A robot's cables, a 39 x 22 mm bundle, must cross from its fixed base to the shoulder's axis above a turning arm. This part carries them, and a stop post that the arm may hit with 15 J. Datum: shoulder axis at floor level, x forward.

- Base, face at x = -121: four M8 threads at y ±10, z 45 and 254; 8 mm dowels at y ±52, z 150, the one at +52 a diamond pin; cable window 70 wide, z 72 to 222.
- Arm: z 302 to 474, Ø220 round the axis, 130 wide at 290 mm out; from 140 mm out its underside is at z 319 or higher; turns ±160° from forward.
- Cable sleeve on the axis: Ø126 skirt, Ø148 flange, three M4 screws at radius 69.
- Stop post, standing at z = 302: four M8 screws from above at x -228 and -155, y ±14; 12 mm spring pins round the two at (-228, -14) and (-155, 14).
- Connector panel at the rear: 80 wide, z 8 to 226, M4 screws.

We build 500 a year.

The bridge carries only cables and a slow blow, so weight and a clear cable way matter most. One A356 sand casting, cored hollow with walls of 4.8 to 6 mm, makes box, post and beam in a single C.

The head's underside is at z = 479, 5 mm over the arm. In plan the sides close in by 9.5° each toward the rear. The post's front stands at x = -294 in the middle and is bevelled back to about -330 at the flanks; a square corner would touch the arm before 160°.

The rear wall is 7.5 mm thick. Under the 0.8 mm seats for the covers, 6.7 mm is left, which gives M4 screws at least 1.5 diameters of thread without bosses. Four M20 holes in the beam let a key down to the stop post's screws. The top is open at z = 516, so the harness is laid in from above, and eight M4 threads take a lid.

CAD program (CadQuery, mm):

```python
"""Shoulder bridge."""

import math
import cadquery as cq

STOCK = 2.5  # machining stock on castings
DRAFT = 1.1  # on the faces of castings
LEAD_IN = 0.5
PITCH = {3: 0.5, 4: 0.7, 5: 0.8, 6: 1, 8: 1.25, 10: 1.5, 12: 1.75}
CLEARANCE = {3: 3.4, 4: 4.5, 5: 5.5, 6: 6.6, 8: 9, 10: 11, 16: 18}
FOOT_SIDE = 242
BASE_TOP = 299
BOX_FRONT = -FOOT_SIDE / 2  # joint between base and rear box
BOX_WINDOW = (70, 72, 222)  # width, foot and head of the cable window
BOX_SCREWS = (10, 45, 254)  # y and both heights
BOX_DOWELS = (52, 150)
BOX_PIN = 8  # diameter
HEAD_R = 90
HEAD_BOTTOM = 479
BEAM_BOTTOM = 485
BEAM_FLOOR = 492
BEAM_TOP = 516
LID_TOP = 535
BRIDGE_WEDGE = 9.5  # half angle of the plan
BRIDGE_WALL = 6
BRIDGE_BACK = 7.5  # the rear wall, tapped through for the covers' screws
BOX_REAR = -266
BOX_BOTTOM = 3
BOX_EDGE = 271
BOX_TOP = 289
BOX_BEVEL = 24
BOX_ROUND = 6  # of its lower edges
BOX_FLANGE = 13
KNEE = (232, 298)
POST_REAR = -340
POST_EDGE = -330
POST_FRONT = -294
SHOULDER_LID_X = (-54, -171, -284)
SHOULDER_LID_ANGLE = 35
PANEL_Z = (8, 226)
PANEL_WIDTH = 80
PANEL_OPENING = (58, 13, 218)  # width, foot, head
POST_COVER_WIDTH = 58
POST_COVER_TOP = 504
RIVET_HOLES = (-245, (62.5, 125))  # for the rating plate
SEAT_DEPTH = 0.8  # of the seats for sheet covers
STOP_SEAT = 302
STOP_PLATE = (-243, -140, 315)  # rear, front, top
STOP_WIDTH = 48
STOP_RAMP = 10  # behind its seat on the bridge
STOP_SCREWS = ((-228, -155), 14)
STOP_DOWEL = (12, 10, 10)  # spring pins in drilled holes, round two of these screws, drawn closed: outside, bore, length
STOP_DOWEL_DEPTH = 6.5  # in the bridge
ACCESS_PLUG = (20, 10, 10)  # DIN 906, over each of these screws: thread, length, key
ACCESS_TOP = 496
BOX_EARTH = (24, (32, 58))  # a screw for each earth wire: y and both heights
MARK_PAD = (44, 14, 5)  # length, height, rise of a calibration pad
MARK_PITCH = 30
SHOULDER_MARK_Z = 493
ZERO_PIN = (5, 78.5)  # under the lid, a pin drops through the bridge into the inner arm at 0 degrees: diameter, radius
LID_SCREW_INSET = 9
SLEEVE_FLANGE = 148
SLEEVE_SKIRT = 126
SLEEVE_SCREWS = 69  # radius
CLAMP_SCREWS = 56
SHOULDER_CLAMP = (-260, 499)  # x, seat
DOWN = (0, 0, -1)


def sin(angle):
    return math.sin(math.radians(angle))


def cos(angle):
    return math.cos(math.radians(angle))


def tan(angle):
    return math.tan(math.radians(angle))


def polar(radius, angles, z=0):
    return [(radius * cos(a), radius * sin(a), z) for a in angles]


def paired(xs, y, z=0):
    return [(x, side * y, z) for x in xs for side in (-1, 1)]


def lifted(points, z):
    return [(p[0], p[1], z) for p in points]


def rounded(corners, grow=0):
    """A polygon of anticlockwise (x, y) or (x, y, radius) corners, moved outward by grow."""
    points, pieces = [cq.Vector(c[0], c[1], 0) for c in corners], []
    for k, corner in enumerate(corners):
        a = (points[k] - points[k - 1]).normalized()
        b = (points[(k + 1) % len(points)] - points[k]).normalized()
        turn = math.degrees(math.atan2(a.cross(b).z, a.dot(b)))
        outward = cq.Vector(a.y + b.y, -a.x - b.x, 0).normalized()
        tip = points[k] + outward * (grow / cos(turn / 2))
        radius = max(corner[2] + math.copysign(1, turn) * grow, 0.5) if len(corner) > 2 else 0
        run, bulge = radius * tan(abs(turn) / 2), radius * (1 / cos(turn / 2) - 1)
        pieces.append((tip - a * run, tip - outward * math.copysign(bulge, turn), tip + b * run, radius))
    edges = []
    for (start, middle, end, radius), following in zip(pieces, pieces[1:] + pieces[:1]):
        if radius:
            edges.append(cq.Edge.makeThreePointArc(start, middle, end))
        if (following[0] - end).Length > 1e-6:
            edges.append(cq.Edge.makeLine(end, following[0]))
    return cq.Wire.assembleEdges(edges)


def oblong(x0, x1, y0, y1, radius=0):
    return [(x, y, radius) if radius else (x, y) for x, y in ((x0, y0), (x1, y0), (x1, y1), (x0, y1))]


def placed(wire, z, plane):
    return wire.moved(cq.Location(cq.Workplane(plane).workplane(offset=z).plane))


def prism(corners, z0, z1, plane="XY"):
    return cq.Workplane(plane).add(placed(rounded(corners), z0, plane)).toPending().extrude(z1 - z0)


def stacked(*levels, plane="XY"):
    """Straight flanks between outlines, given as (z, wire)."""
    return cq.Workplane(obj=cq.Solid.makeLoft([placed(wire, z, plane) for z, wire in levels], True))


def drafted(corners, z0, z1, angle=1.0, plane="XY"):
    """A pad that narrows from z0 to z1."""
    return stacked((z0, rounded(corners)), (z1, rounded(corners, -abs(z1 - z0) * tan(angle))), plane=plane)


def crowned(corners, half):
    """A side profile in x and z, drafted both ways from the parting at y = 0."""
    narrow = rounded(corners, -half * tan(DRAFT))
    return stacked((-half, narrow), (0, rounded(corners)), (half, narrow), plane="XZ")


def slab(corners, half):
    """A side profile in x and z, without draft."""
    return prism(corners, -half, half, "XZ")


def turned(corners):
    """A profile in radius and z, revolved about an upright axis."""
    return cq.Workplane("XZ").polyline(corners).close().revolve(360, (0, 0, 0), (0, 1, 0))


def disc(d, z0, z1, at=((0, 0),)):
    return cq.Workplane("XY", origin=(0, 0, z0)).pushPoints(list(at)).circle(d / 2).extrude(z1 - z0)


def seat(d, mouth, floor, lead=LEAD_IN):
    """The room of a bore with a lead-in at its mouth."""
    return turned([(0, floor), (d / 2, floor), (d / 2, mouth - lead), (d / 2 + lead, mouth), (0, mouth)])


def wedge_side(radius, angle, x):
    return radius / cos(angle) - abs(x) * tan(angle)


def wedge(radius, angle, end, z0, z1, inset=0.0):
    """A bridge's plan, extruded: a round head on the joint's axis, whose sides close in by angle toward x = end."""
    r, end = radius - inset, end + inset
    x, y, tip = -r * sin(angle), r * cos(angle), wedge_side(r, angle, end)
    return (
        cq.Workplane("XY", origin=(0, 0, z0))
        .moveTo(x, y)
        .threePointArc((r, 0), (x, -y))
        .lineTo(end, -tip)
        .lineTo(end, tip)
        .close()
        .extrude(z1 - z0)
    )


def holes(at, way, d, depth, thread=False, through=False, pitch=None):
    """Like holes, from the points at along way. depth is that of the thread or of the full diameter."""
    core, drilled = d / 2, depth
    if thread:
        step = pitch or PITCH[d]
        core = round(d - step + 0.01, 1) / 2
        drilled = depth if through else depth + 2 * step
    pilot = [(core, depth), (core, drilled)] if drilled > depth else []
    tip = depth if through else drilled + core / tan(59)
    room = turned([(0, -0.01), (d / 2, -0.01), (d / 2, depth), *pilot, (0, tip)]).val()
    return [room.moved(cq.Location(cq.Plane(origin=point, normal=way))) for point in at]


def tapped(at, way, size, depth, **more):
    return holes(at, way, size, depth, thread=True, **more)


def cleared(at, way, size, depth, **more):
    return holes(at, way, CLEARANCE[size], depth, through=True, **more)


def rooms(*groups):
    return cq.Workplane("XY").newObject([room for group in groups for room in group])


BOX_SCREW_AT = [(BOX_FRONT, side * BOX_SCREWS[0], z) for z in BOX_SCREWS[1:] for side in (-1, 1)]
BOX_DOWEL_AT = paired([BOX_FRONT], *BOX_DOWELS)
STOP_SCREW_AT = paired(*STOP_SCREWS, STOP_SEAT)


def lid_screws(r, angle, xs, head_angle):
    """Where a lid's screws stand."""
    along = [(x, side * wedge_side(r, angle, x)) for x in xs for side in (-1, 1)]
    return along + [(r * cos(a), r * sin(a)) for a in (-head_angle, head_angle)]


SHOULDER_LID_SCREWS = lid_screws(HEAD_R - LID_SCREW_INSET, BRIDGE_WEDGE, SHOULDER_LID_X, SHOULDER_LID_ANGLE)
SLEEVE_ANGLES = (0, 120, 240)
PANEL_SEAT = BOX_REAR + SEAT_DEPTH
POST_SEAT = POST_REAR + SEAT_DEPTH
KNEE_ANGLE = math.degrees(math.atan2(BOX_REAR - POST_REAR, KNEE[1] - KNEE[0]))  # from upright
KNEE_WAY = cq.Vector(-sin(KNEE_ANGLE), 0, cos(KNEE_ANGLE))
KNEE_IN = cq.Vector(cos(KNEE_ANGLE), 0, sin(KNEE_ANGLE))
KNEE_CORNER = cq.Vector(POST_SEAT, 0, KNEE[1] + SEAT_DEPTH * tan(KNEE_ANGLE / 2))
KNEE_COVER = 88  # length of the post cover's lower leg
PANEL_SCREW_AT = [(PANEL_SEAT, side * (PANEL_WIDTH / 2 - 5), z) for z in (PANEL_Z[0] + 8, sum(PANEL_Z) / 2, PANEL_Z[1] - 8) for side in (-1, 1)]
POST_SCREW_Y = POST_COVER_WIDTH / 2 - 5
POST_SCREW_Z = (345, 440)
KNEE_SCREW = 48  # down the knee from its corner
BRIDGE_LID_HOLES = tapped(lifted(SHOULDER_LID_SCREWS, BEAM_TOP), DOWN, 4, 10)
BRIDGE_SLEEVE_HOLES = tapped(polar(SLEEVE_SCREWS, SLEEVE_ANGLES, BEAM_FLOOR - 1), DOWN, 4, BEAM_FLOOR - HEAD_BOTTOM, through=True)
BRIDGE_CLAMP_HOLES = tapped(paired([SHOULDER_CLAMP[0]], CLAMP_SCREWS / 2, SHOULDER_CLAMP[1]), DOWN, 4, 8)
BRIDGE_BOX_HOLES = cleared(BOX_SCREW_AT, (-1, 0, 0), 8, BOX_FLANGE)
BRIDGE_DOWEL_HOLES = holes(BOX_DOWEL_AT, (-1, 0, 0), BOX_PIN, BOX_FLANGE, through=True)
BRIDGE_PANEL_HOLES = tapped(PANEL_SCREW_AT, (1, 0, 0), 4, BRIDGE_BACK, through=True)
BRIDGE_POST_HOLES = tapped([(POST_SEAT, side * POST_SCREW_Y, z) for z in POST_SCREW_Z for side in (-1, 1)], (1, 0, 0), 4, BRIDGE_BACK, through=True)
BRIDGE_KNEE_HOLES = tapped([(KNEE_CORNER - KNEE_WAY * KNEE_SCREW + cq.Vector(0, side * POST_SCREW_Y, 0)).toTuple() for side in (-1, 1)], KNEE_IN.toTuple(), 4, BRIDGE_BACK, through=True)
BRIDGE_STOP_HOLES = tapped(STOP_SCREW_AT, DOWN, 8, 24.5)
BRIDGE_STOP_DOWELS = holes(STOP_SCREW_AT[::3], DOWN, STOP_DOWEL[0], STOP_DOWEL_DEPTH)
BRIDGE_ZERO_HOLE = holes([(ZERO_PIN[1], 0, BEAM_FLOOR + 1)], DOWN, ZERO_PIN[0], BEAM_FLOOR + 3 - HEAD_BOTTOM, through=True)
BRIDGE_ACCESS_HOLES = tapped(paired(*STOP_SCREWS, ACCESS_TOP), DOWN, ACCESS_PLUG[0], ACCESS_TOP + 1 - BEAM_BOTTOM, through=True, pitch=1.5)
BRIDGE_EARTH_HOLES = tapped([(BOX_FRONT - BOX_FLANGE, side * BOX_EARTH[0], z) for side in (1, -1) for z in BOX_EARTH[1]], (1, 0, 0), 5, BOX_FLANGE, through=True)
BRIDGE_RIVET_HOLES = holes([(RIVET_HOLES[0], -wedge_side(HEAD_R, BRIDGE_WEDGE, RIVET_HOLES[0]), z) for z in RIVET_HOLES[1]], (sin(BRIDGE_WEDGE), cos(BRIDGE_WEDGE), 0), 2.5, 3.5)
BRIDGE_MARK_HOLES = tapped([(x, -HEAD_R - MARK_PAD[2], SHOULDER_MARK_Z) for x in (-MARK_PITCH / 2, MARK_PITCH / 2)], (0, 1, 0), 5, 6)


def mark_pad(radius, z):
    length, height, rise = MARK_PAD
    return drafted(oblong(-length / 2, length / 2, z - height / 2, z + height / 2, height / 2 - 0.5), radius - 6, radius + rise, 2, "XZ")


def bridge_window(grow=0.0):
    """The opening of the C, which flares toward both sides."""
    far = HEAD_R + 40
    inner = [(POST_FRONT + 22, BOX_TOP, 14), (far, BOX_TOP), (far, BEAM_BOTTOM), (POST_FRONT, BEAM_BOTTOM, 14), (POST_FRONT, BOX_TOP + 26, 14)]
    outer = [(BOX_REAR - 22, BOX_EDGE - 1, 30), (far, BOX_EDGE - 1), (far, BEAM_BOTTOM + 1.6), (POST_EDGE - 1, BEAM_BOTTOM + 1.6, 22), (POST_EDGE - 1, BOX_TOP + 28, 50)]

    def section(corners, side, inset, more):
        angle = BRIDGE_WEDGE if side else 0
        plane = cq.Plane(
            origin=(0, side * (HEAD_R / cos(angle) - inset), 0),
            xDir=(cos(angle), side * sin(angle), 0),
            normal=(side * sin(angle), -cos(angle), 0),
        )
        return rounded([(c[0] / cos(angle), *c[1:]) for c in corners], grow + more).moved(cq.Location(plane))

    shoulder, rim = BOX_BEVEL + grow / 2, grow / 2 - 1
    wires = [section(outer, -1, rim, 0), section(inner, -1, shoulder, 1), section(inner, 0, 0, -0.4), section(inner, 1, shoulder, 1), section(outer, 1, rim, 0)]
    return cq.Workplane(obj=cq.Solid.makeLoft(wires, True))


def bridge_profile(front):
    """The side view before the C is opened."""
    top, far = BEAM_TOP + STOCK + 1, HEAD_R + 10
    return [(BOX_REAR, BOX_BOTTOM, 5), (front, BOX_BOTTOM), (front, 400), (far, 400), (far, top), (POST_REAR, top), (POST_REAR, KNEE[1], 12), (BOX_REAR, KNEE[0], 6)]


def shoulder_bridge_skin():
    (rear, front, _), top = STOP_PLATE, STOP_SEAT + STOCK
    head = disc(2 * HEAD_R, HEAD_BOTTOM - 5, BEAM_FLOOR).intersect(crowned(oblong(-100, 100, HEAD_BOTTOM - 0.5, LID_TOP), 100))
    stop = crowned([(rear - STOP_RAMP, BOX_EDGE), (front, BOX_EDGE, 3), (front, top, 3), (rear + STOCK, top, 3), (rear - STOP_RAMP, BOX_TOP - 2)], STOP_WIDTH / 2 - 1)
    return (
        wedge(HEAD_R, BRIDGE_WEDGE, POST_REAR - 10, BOX_BOTTOM - 0.5, LID_TOP)
        .faces("<Z")
        .edges()
        .fillet(BOX_ROUND)
        .intersect(crowned(bridge_profile(BOX_FRONT + STOCK + 1), 100))
        .cut(bridge_window())
        .union(head)
        .union(stop)
        .union(mark_pad(HEAD_R, SHOULDER_MARK_Z))
    )


def cover_seats():
    """The shallow flat seats of the rear panel and the post cover."""
    low = KNEE_CORNER - KNEE_WAY * (KNEE_COVER + 1.5)
    out, deep = low - KNEE_IN * 20, low + KNEE_IN * 10
    post = crowned([(out.x, out.z), (deep.x, deep.z), (POST_SEAT + 10, KNEE[1] + 10), (POST_SEAT + 10, POST_COVER_TOP + 1.5), (POST_REAR - 20, POST_COVER_TOP + 1.5), (POST_REAR - 20, KNEE[1] - 10)], POST_COVER_WIDTH / 2 + 1)
    foot = KNEE_CORNER - KNEE_WAY * 120
    post = post.cut(slab([(foot.x, foot.z), (-200, foot.z), (-200, LID_TOP), (POST_SEAT, LID_TOP), (POST_SEAT, KNEE_CORNER.z, 4)], 60))
    panel = crowned(oblong(BOX_REAR - 20, BOX_REAR + 10, PANEL_Z[0] - 1.5, PANEL_Z[1] + 1.5), PANEL_WIDTH / 2 + 1)
    return post.union(panel.cut(slab(oblong(PANEL_SEAT, 0, 0, BASE_TOP), 60)))


def shoulder_bridge_room():
    wall, (width, foot, head) = BRIDGE_WALL, BOX_WINDOW
    front, top, back = BOX_FRONT - BOX_FLANGE, BEAM_TOP + STOCK + 2, BRIDGE_BACK
    side = [(BOX_REAR + back, BOX_BOTTOM + wall, 4), (front, BOX_BOTTOM + wall, 4), (front, 400), (HEAD_R, 400), (HEAD_R, top), (POST_REAR + back, top), (POST_REAR + back, KNEE[1] + 3, 6), (BOX_REAR + back, KNEE[0] + 3, 10)]
    room = (
        wedge(HEAD_R, BRIDGE_WEDGE, POST_REAR - 20, 0, LID_TOP, inset=wall)
        .intersect(slab(side, 100))
        .cut(bridge_window(wall - 0.5))
        .cut(disc(2 * HEAD_R, HEAD_BOTTOM, BEAM_FLOOR + 1))
        .cut(disc(14, BEAM_BOTTOM, LID_TOP, SHOULDER_LID_SCREWS))
        .cut(disc(17, BOX_TOP - 19, STOP_SEAT, [point[:2] for point in STOP_SCREW_AT]))
    )
    for x in STOP_SCREWS[0]:
        room = room.cut(prism(oblong(x - 15, x + 15, -STOP_SCREWS[1] - 15, STOP_SCREWS[1] + 15, 14), BEAM_BOTTOM, ACCESS_TOP))
    opening = POST_COVER_WIDTH / 2 - 11
    post_opening = prism(oblong(-opening, opening, KNEE[0] + 10, POST_COVER_TOP - 10, 6), POST_REAR - 2, BOX_REAR, "YZ")
    return (
        room.cut(prism(oblong(SHOULDER_CLAMP[0] - 9, SHOULDER_CLAMP[0] + 9, -36, 36, 4), BEAM_BOTTOM, SHOULDER_CLAMP[1] + 2))
        .union(disc(SLEEVE_SKIRT - 2 * STOCK, HEAD_BOTTOM - 2, BEAM_TOP))
        .union(prism(oblong(-width / 2, width / 2, foot, head, 12), front - 1, BOX_FRONT + 8, "YZ"))
        .union(prism(oblong(-PANEL_OPENING[0] / 2, PANEL_OPENING[0] / 2, *PANEL_OPENING[1:], 6), BOX_REAR - 2, BOX_REAR + 15, "YZ"))
        .union(post_opening.cut(slab([(c[0] + 3, c[1] + 1) for c in side], 100)))
        .union(cover_seats())
    )


bridge = (
    shoulder_bridge_skin()
    .cut(shoulder_bridge_room())
    .cut(slab(oblong(2 * POST_REAR, 2 * HEAD_R, BEAM_TOP, LID_TOP), 120))
    .cut(slab(oblong(BOX_FRONT, 0, 0, BASE_TOP), 120))
    .cut(slab(oblong(STOP_PLATE[0] - 1, STOP_PLATE[1] + 1, STOP_SEAT, STOP_PLATE[2]), STOP_WIDTH))
    .cut(disc(SLEEVE_FLANGE + 1, BEAM_FLOOR - 1, BEAM_TOP))
    .cut(seat(SLEEVE_SKIRT + 0.6, BEAM_FLOOR - 1, HEAD_BOTTOM - 2))
    .cut(prism(oblong(SHOULDER_CLAMP[0] - 10, SHOULDER_CLAMP[0] + 10, -37, 37), SHOULDER_CLAMP[1], BEAM_TOP))
    .cut(rooms(BRIDGE_LID_HOLES, BRIDGE_SLEEVE_HOLES, BRIDGE_CLAMP_HOLES, BRIDGE_BOX_HOLES, BRIDGE_DOWEL_HOLES, BRIDGE_ACCESS_HOLES, BRIDGE_EARTH_HOLES))
    .cut(rooms(BRIDGE_PANEL_HOLES, BRIDGE_POST_HOLES, BRIDGE_KNEE_HOLES, BRIDGE_STOP_HOLES, BRIDGE_MARK_HOLES, BRIDGE_RIVET_HOLES))
    .cut(rooms(BRIDGE_STOP_DOWELS, BRIDGE_ZERO_HOLE))
)

result = bridge
```
